- Job: the base plate of a small two-wheel robot.
- Datum: plate centre, x along the axle, y aft. The axle runs 11.6 mm below the underside.
- Wheels: 65 mm diameter, inner faces at x = ±52.5.
- Gearbox hangers: flat plates 3 x 12 mm pass through at x = ±24.1 and ±45.9, y = -20.5. The outer ones come in from the side.
- Sensor discs: 24 mm diameter, on the axle between x = ±16.0 and ±17.8.
- M3 threads: two castors at x = ±15, y = -60, -36.5, 29.5 and 53; pillars at (34, 17) and (34, 41); cell holder at (±7.6, 0).
- Motor plugs, about 6 mm across, must pass up near (19, 20).
- Load: 6 N up at one tyre, x = 65.5, against posts at x = 15.
- Indoors. Hole patterns change yearly without new tools. 20,000 a year.

A hole pattern that changes every year rules out a mould or a punch, so I laser-cut the plate from 3 mm acrylic. The outline is a 140 mm circle, waisted to 93 mm for the wheels, which leaves 6 mm beside each tyre. The recesses start 37.5 mm from the axle, 5 mm beyond the tyre's radius.

The inner hangers get closed slots of 3.3 x 12.3 mm, which locate them; the outer ones get notches open to the edge. A sensor disc reaches 12 mm above the axle, 0.4 mm into the plate, so cross-shaped openings clear it. A 9 mm hole passes the plugs.

The tyre load bends the plate with 6 x 50.5 = 303 N mm. Over an assumed 60 mm of sheet (90 mm³) that is 3.4 MPa, low for acrylic. Inner corners of the waist have 2 mm radii, and the four horns 4 mm. The castors' holes are 3.4 mm, and a second set lets the rear castor move 12 mm aft.

The part in CadQuery (millimetres):

```python
"""Lower deck."""

from math import radians, tan
import cadquery as cq

SIDES = (-1, 1)  # left, right
M3_CLEAR = 3.4
M3_WIDE = 3.6
CASE_T = 18.8
MOUNT_X = -20.5
CASTOR_PITCH_X, CASTOR_PITCH_Y = 30, 23.5
FRONT_CASTOR_Y = -48.25
REAR_CASTOR_Y = 41.25
DECK_D, SHEET, SLOT_PLAY = 140, 3, 0.3
WAIST_W, RECESS_L, HORN_LEAN, HORN_R, RECESS_R = 93, 75, 8, 4, 2
GEARBOX_X = 35
BRACKET_W = 12
CROSS_X, CROSS_L, CROSS_W, CROSS_ARM_L, CROSS_ARM_W = 18, 20, 8, 14.4, 8
WIRE_HOLE_Y, WIRE_HOLE_D = 18, 17
OVAL_X, OVAL_L, OVAL_W = 6.5, 5.5, 3.8
POST_HOLE_X = 34
POST_HOLE_Y = 41
SENSOR_HOLES = [(43.3, -49.5), (33.5, -55.5), (23.2, -60), (22.4, -53.5), (8.4, -53.2), (43.3, 49.5), (33.5, 55.5), (23.2, 61), (20, 56)]
CENTRE_LINE_HOLES = [(0, 56), (0, 65)]
SPARE_CASTOR_Y = 53.25  # a second place for the rear castor
LEAD_WAY_X, LEAD_WAY_Y, LEAD_WAY_D = 18.7, 19.5, 9  # passes the motor leads with their plugs on
BOARD_HOLE_PITCH = 24
BOARD_X, BOARD_Y = POST_HOLE_X, 27
BOARD_HOLES = [(0, POST_HOLE_Y - BOARD_Y - BOARD_HOLE_PITCH), (0, POST_HOLE_Y - BOARD_Y)]
BRACKET_OFFSET = (CASE_T + SHEET) / 2
FRONT_ROW, REAR_ROW = FRONT_CASTOR_Y + CASTOR_PITCH_Y / 2, REAR_CASTOR_Y + CASTOR_PITCH_Y / 2
STANDOFF_AT = [(side * CASTOR_PITCH_X / 2, y) for y in (FRONT_ROW, REAR_ROW) for side in SIDES]
SCREWED_AT = [(x, y - CASTOR_PITCH_Y) for x, y in STANDOFF_AT]
SPACER_AT = STANDOFF_AT + SCREWED_AT
PILLAR_AT = [(BOARD_X + x, BOARD_Y + y) for x, y in BOARD_HOLES]


def mirrored(points):
    return [(side * x, y) for x, y in points for side in SIDES]


flank = DECK_D / 2 * tan(radians(HORN_LEAN))
deck = cq.Workplane("XY").circle(DECK_D / 2).extrude(SHEET)
for side in SIDES:  # wheel recesses
    near, far = side * WAIST_W / 2, side * (WAIST_W + DECK_D) / 2
    corners = [(near, -RECESS_L / 2), (far, -RECESS_L / 2 - flank), (far, RECESS_L / 2 + flank), (near, RECESS_L / 2)]
    deck = deck.cut(cq.Workplane("XY").polyline(corners).close().extrude(SHEET))
deck = deck.edges("|Z").filter(lambda e: abs(e.Center().x) > WAIST_W / 2 + 1).fillet(HORN_R)
deck = (
    deck.edges("|Z")
    .filter(lambda e: abs(abs(e.Center().x) - WAIST_W / 2) < 0.01 and abs(abs(e.Center().y) - RECESS_L / 2) < 0.01)
    .fillet(RECESS_R)
)

deck = (
    deck.faces(">Z").workplane(origin=(0, 0, SHEET))
    # bracket slots and notches
    .pushPoints(mirrored([(GEARBOX_X - BRACKET_OFFSET, MOUNT_X), (GEARBOX_X + BRACKET_OFFSET, MOUNT_X)]))
    .rect(SHEET + SLOT_PLAY, BRACKET_W + SLOT_PLAY).cutThruAll()
    # room for the encoder discs; the buyer's slot sensors reach them under the deck, or through here if the holder is moved
    .pushPoints(mirrored([(CROSS_X, 0)])).rect(CROSS_W, CROSS_L).cutThruAll()
    .pushPoints(mirrored([(CROSS_X, 0)])).rect(CROSS_ARM_L, CROSS_ARM_W).cutThruAll()
    .pushPoints(mirrored([(OVAL_X, 0)])).slot2D(OVAL_L, OVAL_W).cutThruAll()
    .pushPoints([(0, WIRE_HOLE_Y)]).hole(WIRE_HOLE_D)
    .pushPoints(SPACER_AT).hole(M3_CLEAR)
    .center(0, SPARE_CASTOR_Y)
    .rarray(CASTOR_PITCH_X, CASTOR_PITCH_Y, 2, 2).hole(M3_CLEAR)
    .center(0, -SPARE_CASTOR_Y)
    .pushPoints([(LEAD_WAY_X, LEAD_WAY_Y)]).hole(LEAD_WAY_D)
    .rarray(2 * POST_HOLE_X, 2 * POST_HOLE_Y, 2, 2).hole(M3_WIDE)
    .pushPoints(mirrored(SENSOR_HOLES) + CENTRE_LINE_HOLES).hole(M3_CLEAR)
    .pushPoints([PILLAR_AT[0]]).hole(M3_CLEAR)  # for the driver board
)

result = deck
```
